Design the right foot of a toy robot that weighs 66 g and leans back 4°. With x measured from the robot's middle plane, y back from its chest and z up along its body, the foot hangs under an arm of the leg's base that spans y 2.2 to 12.2, with its underside at z 5.7 and a 3.0 mm socket, 4.4 mm deep, at x 42.4, y 7.2. The floor passes through z 1.0 at y 0 and rises 4° toward the back; the foot must touch it ahead of y −4 and behind y 45, and at least as far out as x 50, but stay inside x 65. It should carry the whole robot if that rocks onto one heel, and a child fits it by hand; 100,000 are needed a year.

Two floor contacts about 50 mm apart, joined under a narrow arm, suggest a short toe across the front and a long heel bar behind. ABS, injection moulded, makes both in one piece.

The toe is a wedge reaching out to x 56, cored from below to 1.5 mm walls. The heel is 6.4 mm wide and 3.5 mm high and ends at y 52. Both soles are cut to the floor's 4° slope, so they lie flat instead of standing on edges.

The base's arm drops into a seat 10.1 mm long, which stops the foot from turning about its single pin. The pin is 4 mm long, with four crush ribs on its first 1.7 mm.

The seat leaves only 1.4 mm of heel beneath it, the weakest section. With all 0.65 N on the heel's tip, 0.65 × 39.8 / (6.4 × 1.4² / 6) = 12 MPa, which ABS carries. Two notches in the heel's outer side leave more section than that.

CAD program (OpenSCAD, mm):

```openscad
// Right foot.

$fn = 96;

DRAFT = 0.8;
WALL = 1.5;
CRUSH = 0.2;
FINE_RIB_D = 0.3;  // what a child pushes together has finer and shorter ribs
RIB_L = 1.7;
LEAD = 0.3;  // lead-in on pins and sockets
LEAN = 4;
FLOOR = 1.0;  // height of the floor under the chest's face
RIGGER = [2.2, 12.2];
RIGGER_Z = [5.7, 11.8];
HEEL_X = [39.2, 45.6];
HEEL_Z = [4.3, 7.8];
HEEL_END = 52.0;
HEEL_NOTCHES = [21.5, 33.0];
TOE_X = [35.3, 56.0];
TOE_Y = [-7.0, -0.6];
TOE_SOLE = 41.2;
TOE_SEAM = 3.0;
FOOT_PIN = [42.4, 7.2];
FOOT_PIN_D = 3.0;
FOOT_PIN_L = 4.0;

EPS = 0.01;    // overlap of joined and cut faces
THIN = 0.001;  // thickness of the sections that a hull spans

x0 = HEEL_X[0];
x1 = HEEL_X[1];
z0 = HEEL_Z[0];
z1 = HEEL_Z[1];
sole = TOE_SOLE;

// A rectangle between two corners; r rounds all its corners.
module rect(u0, u1, v0, v1, r = 0) {
    offset(r = r)
        translate([u0 + r, v0 + r])
            square([u1 - u0 - 2 * r, v1 - v0 - 2 * r]);
}

// A convex outline drawn along z. It narrows by the draft; lead chamfers its far end.
module prism(start, end, draft = DRAFT, lead = 0) {
    h = abs(end - start);
    translate([0, 0, start])
        mirror([0, 0, end < start ? 1 : 0])
            hull() {
                linear_extrude(THIN) children();
                translate([0, 0, h - lead - THIN])
                    linear_extrude(THIN)
                        offset(delta = -(h - lead) * tan(draft)) children();
                if (lead > 0)
                    translate([0, 0, h - THIN])
                        linear_extrude(THIN)
                            offset(delta = -h * tan(draft) - lead) children();
            }
}

// An outline in x and z, drawn along y.
module prism_y(start, end) {
    translate([0, end, 0])
        rotate([90, 0, 0])
            linear_extrude(end - start) children();
}

module crush_ribs(d, start, end, rib_d) {
    for (angle = [0:90:270])
        rotate([0, 0, angle])
            translate([(d + CRUSH - rib_d) / 2, 0, 0])
                prism(start, end, 0, lead = min(0.2, rib_d / 3))
                    circle(d = rib_d);
}

// A push pin for a socket of diameter d: a drafted core and short crush ribs.
module pin(at, d, start, end, rib_d = FINE_RIB_D) {
    translate(at) {
        prism(start - EPS, end, 0.6, lead = LEAD) circle(d = d - 0.04);
        crush_ribs(d, start - EPS, start + RIB_L, rib_d);
    }
}

// toe: a wedge, cored from below
module toe() {
    difference() {
        union() {
            prism(z0, z1 + 0.3)
                rect(TOE_X[0], sole + 1, TOE_Y[0] + 0.1, TOE_Y[1] - 0.1, 0.4);
            hull()
                for (end = [z1 + 0.3, 0])
                    prism(TOE_SEAM, end)
                        rect(sole, TOE_X[1], TOE_Y[0], TOE_Y[1], 0.4);
        }
        prism_y(TOE_Y[0] - 1, TOE_Y[1] + 1)
            polygon([
                [x1 - 2, z1 + 0.3], [TOE_X[1] + 0.5, 3.4],
                [TOE_X[1] + 0.5, z1 + 1], [x1 - 2, z1 + 1]
            ]);
        intersection() {
            prism(-EPS, z1)
                rect(sole + WALL, TOE_X[1] - WALL, TOE_Y[0] + WALL, TOE_Y[1] - WALL);
            prism_y(TOE_Y[0], TOE_Y[1])
                polygon([
                    [sole, -1], [TOE_X[1], -1], [TOE_X[1], 2],
                    [x1 - 2, z1 - 1.3], [sole, z1 - 1.3]
                ]);
        }
        translate([TOE_X[0] + 3.2, (TOE_Y[0] + TOE_Y[1]) / 2, 0])
            prism(z1 + 1, z0 - 1) circle(d = 3.2);
    }
}

// heel: a long bevelled bar with two notches, and a seat under the base
module heel() {
    prism(z0, z1, lead = 1.0)
        polygon([
            [x0, TOE_Y[1] - 1], [x1, TOE_Y[1] - 1], [x1, 42],
            [x1 - 1.2, HEEL_END], [x0 + 1.2, HEEL_END], [x0, 42]
        ]);
}

difference() {
    union() {
        difference() {
            union() {
                toe();
                heel();
            }
            for (y = HEEL_NOTCHES)
                prism(z1 + 0.1, z0 - 0.1)
                    rect(x1 - 3, x1 + 1, y - 0.7, y + 0.7);
            prism(RIGGER_Z[0], z1 + 1, 0)
                rect(x0 - 1, x1 + 1, RIGGER[0] - 0.05, RIGGER[1] + 0.05);
        }
        pin(FOOT_PIN, FOOT_PIN_D, RIGGER_Z[0], RIGGER_Z[0] + FOOT_PIN_L);
    }
    // both soles lie on the floor
    translate([0, 0, FLOOR])
        rotate([LEAN, 0, 0])
            translate([TOE_X[0] - 1, TOE_Y[0] - 5, -10])
                cube([TOE_X[1] - TOE_X[0] + 2, HEEL_END - TOE_Y[0] + 10, 10]);
}
```
